- Last gear and output shaft of a steering servo, 1,500 a year.
- Datum: shoulder under the lower bearing, on the axis; z up, mm.
- Bearings 6 x 10 x 2.5: lower at z 0 to 2.5, its inner ring on a fixed boss; upper at z 6.8 to 9.3, its outer ring in the case.
- Driven 3.17:1 by a 12-tooth pinion, module 0.4, shift +0.35, 10 away, z 1.4 to 5. Above it on that axis is a Ø13.26 wheel, to z 6.6.
- Room: radius 8.05, ceiling z 5; another wheel below, top at z -0.25.
- O-ring 5 x 0.6 at z 10.1, in a Ø6.1 bore.
- Horn: 25-tooth spline, 5.9 over tips, 5.3 at roots, ending at z 16.7, M3 screw.
- Sensor coupler 5.22 x 3.02, round-ended, 1.6 thick, top at z 4.4.
- Ø1.5 x 3.5 stop pin at radius 5.8, top at z 6.3, in a track 1.7 wide and 1.5 deep in the ceiling.
- Stall: 1.18 N m, and 74 N sideways at z 17.25.

The ratio asks for 38 teeth of module 0.4. With a shift of -0.35 they fit the 10 mm centres and clear the room by 0.19 mm.

Wheel, shaft and spline are one piece of 16MnCr5, so no joint has to carry 1.18 N m. It is turned from both ends, hobbed, and case-hardened below the seal. The spline is broached and both bearing seats are ground.

The lower bearing turns with the gear: its outer ring is pressed 0.005 mm into a recess underneath, so it shares the wheel's height. The upper one sits on a 6.005 mm journal against a 6.5 mm shoulder. That shoulder passes the neighbouring wheel by only 0.12 mm, so it cannot grow.

The weakest shaft section is the 5.2 mm neck round the M3 thread, at about 48 MPa in torsion at stall. A 5.2 x 3 mm pocket grips the coupler by 0.02 mm. The stop pin's hole is 1.55 mm, for retaining compound.

CAD program (FreeCAD, mm):

```python
"""Output gear. Wheel, shaft and spline in one piece

Drawn from its underside, which is z 0.1 in the brief. LOWER_Z, UPPER_Z, SEAL_Z and OUTPUT_Z
are heights above the bottom of the servo's case, 15.2 below the brief's datum.
"""

import math
import FreeCAD as App
import Part
from FreeCAD import Vector


class Teeth:
    def __init__(self, module, count, shift, backlash=0.008, topped=0):
        self.module = module
        self.count = count
        self.shift = shift
        self.backlash = backlash
        self.topped = topped  # taken off the tips, to keep a land on them

    @property
    def tip_d(self):
        return self.module * (self.count + 2 + 2 * self.shift) - 2 * self.topped

    @property
    def root_d(self):
        return self.module * (self.count - 2.5 + 2 * self.shift)


EDGE = 0.2
OUTPUT_WHEEL = Teeth(0.4, 38, -0.35)
SPLINE_TEETH, SPLINE_D, SPLINE_ROOT_D, SPLINE_LAND = 25, 5.9, 5.3, 0.12  # 25T servo spline, straight flanks
PRESSURE_ANGLE = 20
RING_PRESS = 0.005
LEAD_IN = 0.3
LEAD_ANGLE = 30
FUNNEL = LEAD_IN * math.tan(math.radians(LEAD_ANGLE))
BEARING_RELIEF_D = 9
SEAL_Z = 25.3
SEAL_GROOVE_D = 5.1
SEAL_GROOVE_W = 0.75
STOP_RADIUS = 5.8
STOP_PIN_L = 3.5
STOP_PIN_PROUD = 1.6
STOP_PIN_HOLE = 1.55
BEARING_BORE = 6
BEARING_D = 10
BEARING_W = 2.5
LOWER_Z = 15.2
UPPER_Z = 22
JOURNAL_D, RECESS_D = BEARING_BORE + RING_PRESS, BEARING_D - RING_PRESS
OUTPUT_Z, HUB_D, HUB_L, OUTPUT_WHEEL_W = 15.3, 11.6, 1.4, 3.2
RECESS_DEPTH, RECESS_RELIEF = LOWER_Z + BEARING_W - OUTPUT_Z, 0.2
KEY_W, KEY_L, KEY_DEPTH = 3, 5.2, 4.3
SHOULDER_D, SHOULDER_TOP, SHOULDER_T, SHOULDER_TAPER, ROOT_R = 6.5, UPPER_Z - OUTPUT_Z, 0.6, 0.6, 0.5
JOURNAL_TOP, NECK_D, SPLINE_L, OUTPUT_L = 11.5, 5.2, 3.9, 16.6
HORN_SCREW_D, HORN_SCREW_DEPTH = 3, 5.5


def level(z):
    return Vector(0, 0, z)


def polar(radius, degrees):
    return Vector(radius * math.cos(math.radians(degrees)), radius * math.sin(math.radians(degrees)), 0)


def mouth(part, z, reach):
    """Edges in the flat face at that height, within reach of the axis."""
    return [e for e in part.Edges if all(abs(v.Z - z) < 1e-6 and math.hypot(v.X, v.Y) < reach for v in e.Vertexes)]


def funnel(d):
    """The lead-in of a bore that runs up from the underside."""
    return Part.makeCone(d / 2 + FUNNEL, d / 2, LEAD_IN)


def toothed(teeth):
    """Involute outline with one tooth on +x."""
    angle = math.radians(PRESSURE_ANGLE)
    base, tip, root = teeth.module * teeth.count / 2 * math.cos(angle), teeth.tip_d / 2, teeth.root_d / 2
    thickness = math.pi / 2 + 2 * teeth.shift * math.tan(angle) - teeth.backlash / teeth.module

    def half_tooth(radius):
        roll = math.acos(min(base / radius, 1))
        return math.degrees(thickness / teeth.count + math.tan(angle) - angle - math.tan(roll) + roll)

    radii, pitch = [root + (tip - root) * k / 5 for k in range(6)], 360 / teeth.count
    edges = []
    for at in (k * pitch for k in range(teeth.count)):
        rising = [polar(r, at - half_tooth(r)) for r in radii]
        falling = [polar(r, at + half_tooth(r)) for r in reversed(radii)]
        for points in (rising, falling):
            flank = Part.BSplineCurve()
            flank.interpolate(points)
            edges.append(flank.toShape())
            if points is rising:
                edges.append(Part.Arc(rising[-1], polar(tip, at), falling[0]).toShape())
        following = polar(root, at + pitch - half_tooth(root))
        edges.append(Part.Arc(falling[-1], polar(root, at + pitch / 2), following).toShape())
    return Part.Face(Part.Wire(edges))


def serration():
    """Corners of the spline's outline, with one tooth on +x."""
    pitch, land = 360 / SPLINE_TEETH, math.degrees(SPLINE_LAND / SPLINE_D)
    tooth = [(SPLINE_D, -land), (SPLINE_D, land), (SPLINE_ROOT_D, pitch / 2 - land), (SPLINE_ROOT_D, pitch / 2 + land)]
    return [polar(d / 2, k * pitch + at) for k in range(SPLINE_TEETH) for d, at in tooth]


hub = Part.makeCylinder(HUB_D / 2, HUB_L)
wheel = toothed(OUTPUT_WHEEL).translated(level(HUB_L)).extrude(level(OUTPUT_WHEEL_W))
journal = Part.makeCylinder(JOURNAL_D / 2, JOURNAL_TOP)
gear = hub.fuse(wheel).fuse(journal).removeSplitter()
gear = gear.makeFillet(ROOT_R, mouth(gear, HUB_L + OUTPUT_WHEEL_W, HUB_D / 2))

shoulder_z = SHOULDER_TOP - SHOULDER_T
shoulder = Part.makeCylinder(SHOULDER_D / 2, SHOULDER_T, level(shoulder_z))
taper = Part.makeCone(JOURNAL_D / 2, SHOULDER_D / 2, SHOULDER_TAPER, level(shoulder_z - SHOULDER_TAPER))
gear = gear.fuse(shoulder).fuse(taper).removeSplitter()
gear = gear.makeChamfer(LEAD_IN, [e for e in gear.Edges if e.CenterOfMass.z > JOURNAL_TOP - 1e-6])

groove_z = level(SEAL_Z - OUTPUT_Z - SEAL_GROOVE_W / 2)
groove = Part.makeCylinder(JOURNAL_D, SEAL_GROOVE_W, groove_z)
groove = groove.cut(Part.makeCylinder(SEAL_GROOVE_D / 2, SEAL_GROOVE_W, groove_z))
gear = gear.cut(groove)

neck = Part.makeCylinder(NECK_D / 2, OUTPUT_L - JOURNAL_TOP, level(JOURNAL_TOP))
corners = serration()
spline = Part.Face(Part.makePolygon(corners + corners[:1])).translated(level(OUTPUT_L - SPLINE_L)).extrude(level(SPLINE_L))
gear = gear.fuse(neck).fuse(spline).removeSplitter()

# Bevel on the spline's end, revolved from the gap on -x so that its seam misses the teeth
x, reach = -(SPLINE_D / 2 + EDGE), LEAD_IN + EDGE
bevel = Part.makePolygon([
    Vector(x + reach, 0, OUTPUT_L),
    Vector(x, 0, OUTPUT_L + reach),
    Vector(x - reach, 0, OUTPUT_L),
    Vector(x, 0, OUTPUT_L - reach),
    Vector(x + reach, 0, OUTPUT_L),
])
gear = gear.cut(Part.Face(bevel).revolve(Vector(0, 0, 0), Vector(0, 0, 1), 360))
gear = gear.cut(Part.makeCylinder(HORN_SCREW_D / 2, HORN_SCREW_DEPTH, level(OUTPUT_L - HORN_SCREW_DEPTH)))

# Lower bearing's seat, the coupler's pocket and the stop pin's hole
gear = gear.cut(Part.makeCylinder(RECESS_D / 2, RECESS_DEPTH))
gear = gear.cut(funnel(RECESS_D))
gear = gear.cut(Part.makeCylinder(BEARING_RELIEF_D / 2, RECESS_DEPTH + RECESS_RELIEF))
x, y = (KEY_L - KEY_W) / 2, KEY_W / 2
slot = Part.Wire([
    Part.LineSegment(Vector(-x, -y, 0), Vector(x, -y, 0)).toShape(),
    Part.Arc(Vector(x, -y, 0), Vector(KEY_L / 2, 0, 0), Vector(x, y, 0)).toShape(),
    Part.LineSegment(Vector(x, y, 0), Vector(-x, y, 0)).toShape(),
    Part.Arc(Vector(-x, y, 0), Vector(-KEY_L / 2, 0, 0), Vector(-x, -y, 0)).toShape(),
])
gear = gear.cut(Part.Face(slot).extrude(level(KEY_DEPTH))).removeSplitter()
gear = gear.makeChamfer(LEAD_IN, mouth(gear, RECESS_DEPTH + RECESS_RELIEF, KEY_L / 2))
pin_depth = STOP_PIN_L - STOP_PIN_PROUD
gear = gear.cut(Part.makeCylinder(STOP_PIN_HOLE / 2, pin_depth, Vector(STOP_RADIUS, 0, HUB_L + OUTPUT_WHEEL_W - pin_depth)))

result = gear
Part.show(result)
```
